Each arm of a hexacopter folds down about a bracket held between two hub plates, 41 mm apart. With x outward from the hub's axis and h up from the lower plate, both plates have M3 holes at x 142, 12.5 mm to each side; an M4 latch screw comes down between them, an M4 screw comes up at x 155, for a payload rail or, on two of the six arms, a landing leg, and the lower plate ends at x 163, the upper at x 164.9. The nearer battery bay's wall runs aslant past one side, 21 mm from the arm's middle line at x 139 and 30 mm at x 154. The arm's root, 25.7 mm wide, turns on a 5 mm pin at x 168, h 11, and its heel is stopped at x 156, above h 30, against 50 N acting 408 mm beyond the pin; dropped, the arm (2.3 J) must land on a 15 mm wide rubber pad below h -10. A 22 by 12 mm cable hood enters at h 27, takes two M3 screws at h 16.6, 7.5 mm to each side, and needs finger access; 360 a year, outdoors.

Thrust makes 20 N m at the pin. Stopped about 25 mm higher, that is 0.8 kN on the heel and nearly as much on the pin, so I mill the bracket from 6061-T6 bar and anodise it.

- Two 5 mm cheeks, 26 mm apart, leave the root 0.3 mm of side play. The pin presses them with 0.8 kN / 50 mm² = 16 MPa.
- The wall at x 156 is the upper stop. It is one solid with the cheeks, and the 20 N m goes on into both plates.
- The cheeks reach down past the lower plate's end and carry a bar 4.5 mm thick, from h -23 to -11. The rubber pad is bonded to its face, so a falling arm never strikes the plate.
- A window right through the sides lets finger and thumb reach the cable hood, but only while the nearer battery bay is out. Once fitted, that bay leaves 3 to 12 mm beside the window, too little for a finger, so it must come out again before the hood can be gripped from both sides. It is pegged into both plates, so the upper plate has to come off first.
- Internal corners of the fork have a 3.2 mm radius for the cutter.
- All screws enter threads in the metal, so no nuts are needed between the plates.

The part in CadQuery (millimetres):

```python
"""Arm bracket. Its cheeks reach down past the lower plate's tip, and carry the bar that stops the folded arm."""

import cadquery as cq

HUB_GAP = 41
PLATE_TIP = 164.9  # the upper plate's; the lower one ends at 163
PIN_R = 168
PIN_H = 11
PIN_D = 5
FORK_W = 36
FORK_GAP = 26
BRACKET_BACK, BRACKET_STOP, BRACKET_TOE, BRACKET_FRONT, TOE_TOP = 136, 156, 159, 176, 12
BRACKET_SCREWS = [(142, -12.5), (142, 12.5)]
BRACKET_WINDOW = [(139, 10), (148.5, 10), (153.5, 32), (139, 32)]  # through it, finger and thumb reach the cable hood while the nearer battery bay is out
STOP_BAR = (163.5, 168, -23, -11)
LOOM_H = 27
BRACKET_WAY = (22, 12)
WAY_R = 4.2
HOOD_SCREWS = [(-7.5, 16.6), (7.5, 16.6)]
KNOB_R = 142
HANGER_R = 155
PITCH = {4: 0.7}


def outline(corners):
    """A polygon of (x, z) or (x, z, radius) corners, extruded across the fork's width."""
    body = cq.Workplane("XZ", origin=(0, FORK_W / 2, 0)).polyline([c[:2] for c in corners]).close().extrude(FORK_W)
    for x, z, radius in (c for c in corners if len(c) > 2):
        body = body.edges(cq.selectors.NearestToPointSelector((x, 0, z))).fillet(radius)
    return body


def block(x0, x1, width, z0, z1, radius=0):
    body = cq.Workplane("XY", origin=(x0, 0, z0)).box(x1 - x0, width, z1 - z0, centered=(False, True, False))
    return body.edges("|X").fillet(radius) if radius else body


half, (back, face, foot, top) = FORK_W / 2, STOP_BAR
way_w, way_h = BRACKET_WAY

part = (
    outline([(BRACKET_BACK, 0), (back, 0), (back, foot, 1), (face + 1, foot, 2), (BRACKET_FRONT, 4, 10), (BRACKET_FRONT, 15, 6), (PLATE_TIP, HUB_GAP), (BRACKET_BACK, HUB_GAP)])
    .cut(block(face, BRACKET_FRONT, FORK_GAP, foot, HUB_GAP))
    .cut(block(BRACKET_TOE, BRACKET_FRONT, FORK_GAP, top, HUB_GAP + 5, 3.2))
    .cut(block(BRACKET_STOP, BRACKET_FRONT, FORK_GAP, TOE_TOP, HUB_GAP + 5, 3.2))
    .cut(outline([(x, z, WAY_R) for x, z in BRACKET_WINDOW]))
    .cut(block(BRACKET_BACK, BRACKET_TOE, way_w, LOOM_H - way_h / 2, LOOM_H + way_h / 2, WAY_R))
)

# the pin, with a lead where it enters
part = (
    part.copyWorkplane(cq.Workplane("ZX", origin=(PIN_R, half, PIN_H)))
    .pushPoints([(0, 0)])
    .cskHole(PIN_D, PIN_D + 2 * 0.3, 90, depth=FORK_W)
)

# the plates' screws and the knob
part = part.copyWorkplane(cq.Workplane("XY", origin=(0, 0, HUB_GAP))).pushPoints(BRACKET_SCREWS).hole(3, HUB_GAP)
part = part.copyWorkplane(cq.Workplane("XY", origin=(0, 0, HUB_GAP))).pushPoints([(KNOB_R, 0)]).hole(4, HUB_GAP - LOOM_H)

# the cable hood's screws
part = part.copyWorkplane(cq.Workplane("YZ", origin=(BRACKET_STOP, 0, 0))).pushPoints(HOOD_SCREWS).hole(3, 8)

# a blind thread, drilled three pitches deeper
part = (
    part.copyWorkplane(cq.Workplane("YX", origin=(HANGER_R, 0, 0)))
    .pushPoints([(0, 0)])
    .cboreHole(4 - PITCH[4], 4, 9.5, depth=9.5 + 3 * PITCH[4])
)

result = part
```
